The subject is the fixed form round which a hand bender wraps its stock to a 6.35 mm inside radius. It drops into the centre hole of a hardened tool plate and is lifted out by hand. The hole is 9.55 mm in diameter and runs 26.7 mm deep, right through. Its mouth has a 0.5 mm chamfer at 45°.

The tallest stock is strip 3.2 mm thick, standing 19 mm high on the plate. While it bends, the wrapping tool and the clamp push it against the form with about 3600 N together, taken at half the strip's height. In an overload this rises by half, and the form may not take a set. The stock also slides slightly on it. Each machine has one, and we make 300 machines a year.

The inside radius fixes the body at 12.7 mm diameter. I make it 20 mm high, so the strip is backed over its full 19 mm.

The weak place is where the shank leaves the body. The moment there is 3600 x 9.5 mm = 34 N m, and on the 9.5 mm shank that gives about 410 MPa, or 610 MPa in an overload. Mild steel would bend over. O1 tool steel, hardened and ground, stands it and also resists wear from the sliding stock. The root has a 0.7 mm fillet, because a sharp corner in hardened steel would start a crack. The chamfer at the mouth of the hole makes room for the fillet, all but about 0.02 mm, and the body stands that little off the plate.

The shank is 19 mm long, twice its diameter, so the pin stands upright in the hole with only 0.05 mm of clearance. It still slips out by hand. Both ends have 0.5 mm chamfers. It is a plain turned piece with no fastening, since the load is all sideways.

CAD program (CadQuery, mm):

```python
"""Radius pin."""

import cadquery as cq

EDGE, ROOT_R = 0.5, 0.7  # chamfer of turned pieces, root of hardened pins
FORM_D, FORM_H, FORM_SHANK, FORM_SHANK_L = 12.7, 20, 9.5, 19  # 1/4 in radius, 3/8 in shank

pin = (
    cq.Workplane("XY")
    .circle(FORM_D / 2)
    .extrude(FORM_H)
    .faces("<Z")
    .workplane()
    .circle(FORM_SHANK / 2)
    .extrude(FORM_SHANK_L)
)
# root of the shank, on the shoulder between the two end faces
pin = pin.faces("|Z").faces("<Z[1]").edges(cq.selectors.RadiusNthSelector(0)).fillet(ROOT_R)
pin = pin.faces("<Z or >Z").edges().chamfer(EDGE)

result = pin
```
